Between the gears and the motor we need a partition that keeps grease on its own side and holds both housings in line. Datum is the gear housing's rear face, positive toward the motor. Both housings are 90 mm square. The gear housing has an 85 mm bore and four M5 threads on a 110 mm circle, at 45°. Inside it a steel ring and a bearing end at -7, and a circlip, 66.4 mm across its lugs, and the carrier's end turn as far back as -2. The motor housing starts at 8, with a 74 mm bore and a 3.2 mm dowel hole 12 mm right and 40.5 mm below the axis, seen from the rear. Its front corners are cut back over 34 mm, which leaves room for the M5 screws' heads and their key. Four M4 screws on a 91 mm circle, at 45°, come from behind and end at 1.5; each pulls about 2.5 kN. An 18 mm shaft passes through at 4,390 rpm, with an 18 x 30 x 7 lip seal. The gear housing is earthed through the partition, from a stud in the motor housing. Outside is hosed, IP65. 600 a year.

A spigot on each side lines up the housings, 84.98 mm in the 85 bore and 73.98 mm in the 74 bore. With only 0.02 mm of play they are drawn home by the screws. Each has an O-ring groove and seals radially.

The front spigot reaches to -6.5, half a millimetre short of ring and bearing, so the square flange alone seats. A 76 mm recess inside it clears the circlip and the carrier's end. The seal's seat opens from that recess, and behind it the bore closes to 18.4 mm.

The 8 mm plate has plain 5.5 mm holes for the M5 screws and M4 threads for the long ones, which hold over 6.5 mm. At 2.5 kN the thread's shear is about 2,500/(π × 4 × 6.5 × 0.75) = 41 MPa, which 6061-T6 bears.

It is turned on both sides from square bar, then milled, drilled and painted on its four outer sides only. Both joint faces, the spigots, the seal's seat and the threads are masked and stay bare: paint would use up the spigots' 0.02 mm of play, and the joint faces carry the earth to the gear housing.

The model, in build123d:

```python
"""Motor flange."""

import math
from build123d import *

FRAME, CORNER = 90, 3
SPIGOT_PLAY = 0.02
BREAK = ("chamfer", 0.3)
LEAD_IN = ("chamfer", 0.5)
CLEARANCE = {2.5: 2.9, 3: 3.4, 4: 4.5, 5: 5.5, 8: 9}
GLAND_W = 2.1
GLAND_DEPTH = 1.15
DOWEL_D = 3
DOWEL_IN = 5
FLANGE_T = 8
FLANGE_AT = 90
CARRIER_BEARING = (55, 80, 13)
INNER_SEAL = (18, 30, 7)
CARRIER_BEARING_AT = 70
CLIP_AT = CARRIER_BEARING_AT + CARRIER_BEARING[2]
NOSE_GAP = 0.5
MOUNT_PCD = 100
GEAR_REGISTER = 85
FLANGE_SCREW_PCD = 110
FLANGE_SCREW = (5, 20)
TIE_PCD = 91
TIE_SCREW = (4, 130)
MOTOR_BORE = 74
FLANGE_NOSE = CLIP_AT + NOSE_GAP - FLANGE_AT
SPIGOT_L, FLANGE_RECESS_D, FLANGE_RECESS, FLANGE_POCKET_D, FLANGE_POCKET_FLOOR = 7, 76, 6, 66, 10
FLANGE_BORE = INNER_SEAL[0] + 0.4  # the close bore keeps the magnets off the stator while the motor is off its gearbox
INNER_SEAL_Z = FLANGE_NOSE + FLANGE_RECESS
FLANGE_GLANDS = (FLANGE_NOSE / 2, FLANGE_T + SPIGOT_L / 2)
FLANGE_FRONT = [(GEAR_REGISTER - SPIGOT_PLAY, FLANGE_NOSE, LEAD_IN), (GEAR_REGISTER - SPIGOT_PLAY, 0)]
FLANGE_REAR = [(MOTOR_BORE - SPIGOT_PLAY, FLANGE_T), (MOTOR_BORE - SPIGOT_PLAY, FLANGE_T + SPIGOT_L, LEAD_IN)]
FLANGE_POCKET = [(FLANGE_POCKET_D, FLANGE_T + SPIGOT_L, LEAD_IN), (FLANGE_POCKET_D, FLANGE_POCKET_FLOOR, ("fillet", 2)), (FLANGE_BORE, FLANGE_POCKET_FLOOR, LEAD_IN)]
FLANGE_INSIDE = [(FLANGE_BORE, INNER_SEAL_Z + INNER_SEAL[2]), (INNER_SEAL[1], INNER_SEAL_Z + INNER_SEAL[2]), (INNER_SEAL[1], INNER_SEAL_Z, LEAD_IN),
                 (FLANGE_RECESS_D, INNER_SEAL_Z), (FLANGE_RECESS_D, FLANGE_NOSE, BREAK)]
MOTOR_DOWEL = (12, -40.5)
COVER_SCREW_PCD = 66


def polar(radius, angle):
    return radius * math.cos(math.radians(angle)), radius * math.sin(math.radians(angle))


def bolt_circle(pcd, count=4, start=45):
    return [polar(pcd / 2, start + 360 * k / count) for k in range(count)]


MOUNT_HOLES, FLANGE_HOLES, TIE_HOLES, COVER_HOLES = map(bolt_circle, (MOUNT_PCD, FLANGE_SCREW_PCD, TIE_PCD, COVER_SCREW_PCD))


def facing_rear(z):
    return Plane.XY.offset(z)


def half_section(profile):
    """The half section of a turned piece, with its edges broken."""
    with BuildSketch(Plane.XZ) as section:
        Polygon(*[(d / 2, z) for d, z, *_ in profile], align=None)
        for d, z, (kind, size) in (corner for corner in profile if len(corner) == 3):
            vertex = section.vertices().sort_by_distance((d / 2, z, 0))[0]
            (chamfer if kind == "chamfer" else fillet)(vertex, size)
    return section.sketch


def ring_section(inside, outside, width, start=0, *edge):
    return half_section([(inside, start, *edge), (outside, start, *edge), (outside, start + width, *edge), (inside, start + width, *edge)])


def gland(bore, middle):
    """The O-ring groove of a spigot that enters this bore: floor diameter, bore, width, start."""
    return bore - 2 * GLAND_DEPTH, bore, GLAND_W, middle - GLAND_W / 2


def frame_section():
    with BuildSketch() as section:
        Rectangle(FRAME, FRAME)
        chamfer(section.vertices(), CORNER)
    return section.sketch


def plain_holes(face, points, diameter, depth):
    with Locations(face), Locations(*points):
        Cylinder(diameter / 2, depth, align=(Align.CENTER, Align.CENTER, Align.MAX), mode=Mode.SUBTRACT)


with BuildPart() as flange:
    extrude(frame_section(), FLANGE_T)
    Hole(FLANGE_POCKET_D / 2)
    revolve(half_section(FLANGE_FRONT + FLANGE_REAR + FLANGE_POCKET + FLANGE_INSIDE))
    for bore, middle in zip((GEAR_REGISTER, MOTOR_BORE), FLANGE_GLANDS):
        revolve(ring_section(*gland(bore, middle)), mode=Mode.SUBTRACT)
    plain_holes(facing_rear(FLANGE_T), FLANGE_HOLES, CLEARANCE[FLANGE_SCREW[0]], FLANGE_T)
    plain_holes(facing_rear(FLANGE_T), TIE_HOLES, TIE_SCREW[0], FLANGE_T)
    plain_holes(facing_rear(FLANGE_T), [MOTOR_DOWEL], DOWEL_D, DOWEL_IN)

result = flange.part
```
